- Purpose: a lengthwise stiffener between the upper and lower skins of a drone's outer wing, so that they neither sag nor buckle.
- It stands 3 mm ahead of the datum line, from a metal rib whose face is at x 406 to a plywood rib centred at x 877. The spar's front face is 8 mm behind it.
- The space between the skins is 29 mm high at the inner end and 22.6 mm at the outer.
- Plywood ribs, 3 mm thick, cross it at x 556, 728.5 and 877. Each has a slot 1 mm wide and 6 mm deep, open at the top. The web is lowered in from above before the upper skin goes on.
- The skins are ASA, glued to it, and warm by 35 K in the sun.
- Air load reaches 840 Pa on a strip about 60 mm wide.
- 120 pieces a year, two per aircraft.

The web is glued to the skins along its whole 472 mm, so it should grow as they do. In ASA it does. Plywood would lag by about 1.4 mm over 35 K and strain the glue.

I laser-cut it from 0.8 mm sheet, which fits the ribs' slots with 0.2 mm of play. ASA gives off hydrogen cyanide and styrene under the laser, so the cutter needs extraction that leads outdoors. Two notches, 3.2 mm wide, and a step 3.1 mm long at the outer end are open at the bottom and leave 6 mm of web above each rib. The web drops over the ribs and spaces them at the same time. The step stops the last rib from one side only, so that rib is pushed inward against it.

Twelve windows, 30 to 36 mm long, take out most of the weight. At least 4.5 mm is left along the top and 3.5 mm along the bottom, with 6 mm posts between. The air load is 840 Pa × 60 mm = 0.05 N/mm. Over a 36 mm window that bends the lower edge with 5.4 / 1.63 = 3.3 MPa.

The edges follow the skins' taper, so the glue line stays even from end to end.

The part in CadQuery (millimetres):

```python
"""Outer front web."""

import math
import cadquery as cq

WING_SKIN = 0.9
PLY = 3
BOND = 0.15  # glue line
TAB_PLAY = 0.2
ROOT_X = 106
TIP_X = 1124
TRAILING_Y, ROOT_CHORD, TIP_CHORD = 168, 280, 190
WING_THICK, WING_CAMBER, EDGE = 0.12, 0.025, 0.7  # shares of the chord; half the trailing edge
WEBS, SKIN_WEB, WEB_LAP = {"nose": -44, "front": -3, "middle": 39, "rear": 82}, 0.8, 6  # y of the webs that stiffen the skins
WEB_CHORD, WEB_POST = 3.5, 6
RIB_BOSS = 12
OUTER_RIB_X = 556
AILERON_X0 = 730
BAY_CENTRE = (-17, -7)
FRAME_SIZE = 63
BOOM_X = 400
AILERON_X = (AILERON_X0 + TIP_X) / 2


class Foil:
    def __init__(self, lead, chord, thick, camber=0, edge=EDGE):
        self.lead = lead
        self.chord = chord
        self.thick = thick
        self.camber = camber
        self.edge = edge


def foil_point(foil, t, inset=0):
    """y and z on a NACA four-digit section; t runs from -1 under the trailing edge, by 0 at the nose, to 1."""
    def point(t):
        u = t * t
        half = 5 * foil.thick * (0.2969 * abs(t) - 0.126 * u - 0.3516 * u ** 2 + 0.2843 * u ** 3 - 0.1036 * u ** 4) + foil.edge * u
        mean = foil.camber * foil.chord * (1 - ((u - 0.4) / (0.4 if u < 0.4 else 0.6)) ** 2)
        return complex(foil.lead + foil.chord * u, mean + (half if t > 0 else -half))

    along = point(t + 1e-6) - point(t - 1e-6)
    p = point(t) - 1j * inset * along / abs(along)
    return p.real, p.imag


def foil_z(foil, y, side, inset=0):
    return foil_point(foil, side * math.sqrt((y - foil.lead) / foil.chord), inset)[1]


def wing_foil(x):
    chord = ROOT_CHORD + (TIP_CHORD - ROOT_CHORD) * (x - ROOT_X) / (TIP_X - ROOT_X)
    return Foil(TRAILING_Y - chord, chord, WING_THICK * chord, WING_CAMBER)


def steps(a, b, count):
    return [a + (b - a) * k / count for k in range(count + 1)]


RIB_INSET = WING_SKIN + BOND
SERVO_RIB_X = AILERON_X + BAY_CENTRE[0] - FRAME_SIZE / 2 - BOND - PLY / 2


def web_top(x, y):
    return foil_z(wing_foil(x), y, 1, RIB_INSET)


def skin_web(name, x0, x1, ribs):
    """A spanwise web from skin to skin, drawn in x and z. It is notched over the plywood ribs, which it spaces, and has a row of windows."""
    y = WEBS[name]

    def z(x, side):
        return side * min(side * foil_z(wing_foil(x), y + way * SKIN_WEB / 2, side, RIB_INSET) for way in (1, -1))

    def edge(side):
        return [(x, z(x, side)) for x in steps(x0, x1, 4)]

    web = cq.Workplane("XY").polyline(edge(-1) + edge(1)[::-1]).close().extrude(SKIN_WEB / 2, both=True)
    for x in ribs:
        notch = cq.Workplane("XY").box(PLY + TAB_PLAY, 40, 2 * SKIN_WEB)
        web = web.cut(notch.translate((x, web_top(x + PLY / 2, y) - WEB_LAP - 20, 0)))
    posts = [*ribs, x1] if ribs[0] - x0 < PLY else [x0, *ribs]
    for start, end in zip(posts, posts[1:]):
        edges = steps(start + WEB_POST / 2, end - WEB_POST / 2, round((end - start) / 40))
        for a, b in zip(edges, edges[1:]):
            window = (
                cq.Workplane("XY")
                .box(b - a - WEB_POST, z(b, 1) - z(b, -1) - 2 * WEB_CHORD - 1, 2 * SKIN_WEB)
                .edges("|Z")
                .fillet(4)
            )
            web = web.cut(window.translate(((a + b) / 2, (z(b, 1) + z(b, -1)) / 2 - 0.5, 0)))
    return web


name = "front"

result = skin_web(name, BOOM_X + RIB_BOSS / 2 + BOND, SERVO_RIB_X + PLY / 2, [OUTER_RIB_X, AILERON_X0 - PLY / 2, SERVO_RIB_X])
```
